Each end of a sensor rail on a classroom trainer finishes in a hollow plastic ring piece, and I want a removable cover for its flat back.

That back is 30 wide and 38 high, with its top and bottom rounded to a 16 radius, and its edges are broken by 0.6. It is 1.8 thick. On the vertical centre line it has a 3.4 hole 8 above the middle and a 4.3 hole 8 below. An M3 x 6 screw can be put in from inside the ring, through the upper hole. There is at least 15 mm of free space behind.

No load beyond a knock from a hand. It must not swivel, and it should survive being taken off many times. 240 a year.

At 240 a year a mould wouldn't pay, so it is printed in black PA12 powder. The outline repeats the ring's back, 30 x 38 with the same 0.6 edge breaks, so that the two read as one piece.

One screw holds it. Repeated removal would wear a thread in nylon, so a heat-set M3 insert, 4 long, goes into a 4 mm hole 5 deep. After the 1.8 wall, 4.2 of the screw remains to fill the insert. The cover is 6 thick, which leaves 1 mm closed behind the hole, so the outer face stays plain.

A single screw would let it swivel. A printed peg, 3.9 across, enters the ring's 4.3 hole, 16 from the screw. It is 1.6 high, 0.2 less than the wall, so its end doesn't stand out inside the ring.

The part in CadQuery (millimetres):

```python
"""Ring cover, drawn lying flat: z = 0 is the face against the ring's back, +z points into the ring, and +y is up as fitted."""

import cadquery as cq

RING_W = 30
RING_H = 38
RING_SCREW = 8
RING_BACK = 1.8
RING_COVER = 6

result = (
    cq.Workplane("XY")
    .slot2D(RING_H, RING_W + 2, 90)
    .extrude(-RING_COVER)
    .intersect(cq.Workplane("XY").box(RING_W, 2 * RING_H, 4 * RING_COVER))
    .faces("|Z")
    .edges()
    .chamfer(0.6)
    .faces(">Z")
    .workplane(origin=(0, 0, 0))
    .pushPoints([(0, RING_SCREW)])
    .hole(4, RING_COVER - 1)  # heat-set insert
    .pushPoints([(0, -RING_SCREW)])
    .circle(3.9 / 2)
    .extrude(RING_BACK - 0.2)  # keeps it from turning
)
```
